This cross member closes the front of a driverless stacker's base and ties its two load-bearing legs to the deck. Heights count from the floor, y from the truck's middle.

- Deck: underside at 120, 760 wide.
- Legs: 120 wide, centred on y = ±250, from 22 to 72 high. They pass through the member's plane and end 100 behind its front face. Behind the member their side plates rise to the deck's underside and are welded to it.
- Load: each leg is pushed up by as much as 8 kN, 628 ahead of the front face.
- A scanner behind the member, at y = 125, looks forward between the legs through a window from 82 to 112 high. Its scan plane is at 97.
- Two more scanners, at y = ±335 behind it, look forward along the legs' outsides at the same height.
- A 30 mm square screw tab is welded behind each end, at y = 356 to 364 and 54 to 84 high.
- Keep 20 off the floor.
- 1,000 a year.

The legs must pass through, and three scanners must see past. A flat plate does both, so I cut it by laser from 20 mm S355, which welds well to legs and deck.

It is 760 wide and runs from 22 to 120 high. Two notches, open below, take the legs with 0.25 play each side, so the legs stay whole. A leg pushed up at its tip bears on the 48 mm band above its notch. If that band and the leg's rear end alone held it, the force would be 8,000 x 728 / 90 = 65 kN, or 27 MPa over 120 x 20.

The middle scanner gets a round-ended slot, 198 x 26, from 84 to 110 high. It ends at y = 178, short of the leg. Outside y = ±318 the plate stops at 84, under the side scanners' scan plane, yet still backs the whole height of the screw tabs. The inner corners of these cut-outs have a radius of 10.

CAD program (CadQuery, mm):

```python
"""Front plate, drawn flat: x is the truck's y, y is the height from the floor, and z runs back from the front face."""

import cadquery as cq

SIDES = -1, 1  # signs of y on the truck's two sides
HALF_WIDTH = 380
DECK_Z, DECK_T = 135, 15
FLOOR_GAP = 22
FRONT_T, UNDER_DECK = 20, DECK_Z - DECK_T
SCAN_SILL = 84
LEG_Y = 250
LEG_W = 120
LEG_TOP = 72
FORK_SLOT = (-20, 178, SCAN_SILL, 110)
FLANK_NOTCH_Y = LEG_Y + LEG_W / 2 + 8

plate = (
    cq.Workplane("XY")
    .center(0, (FLOOR_GAP + UNDER_DECK) / 2)
    .rect(2 * HALF_WIDTH, UNDER_DECK - FLOOR_GAP)
    .extrude(FRONT_T)
)

legs = (
    cq.Workplane("XY")
    .pushPoints([(s * LEG_Y, (FLOOR_GAP + LEG_TOP) / 2) for s in SIDES])
    .rect(LEG_W + 0.5, LEG_TOP - FLOOR_GAP)
    .extrude(FRONT_T)
)

y0, y1, z0, z1 = FORK_SLOT
fork_slot = (  # the middle scanner looks out here
    cq.Workplane("XY")
    .center((y0 + y1) / 2, (z0 + z1) / 2)
    .slot2D(y1 - y0, z1 - z0)
    .extrude(FRONT_T)
)

flank_notches = (  # and the flank scanners look along the legs here
    cq.Workplane("XY")
    .pushPoints([(s * (FLANK_NOTCH_Y + HALF_WIDTH) / 2, (SCAN_SILL + UNDER_DECK) / 2) for s in SIDES])
    .rect(HALF_WIDTH - FLANK_NOTCH_Y, UNDER_DECK - SCAN_SILL)
    .extrude(FRONT_T)
)

plate = plate.cut(legs).cut(fork_slot).cut(flank_notches)
for s in SIDES:
    corner = (s * FLANK_NOTCH_Y, SCAN_SILL, FRONT_T / 2)
    plate = plate.edges("|Z").edges(cq.selectors.NearestToPointSelector(corner)).fillet(10)

result = plate
```
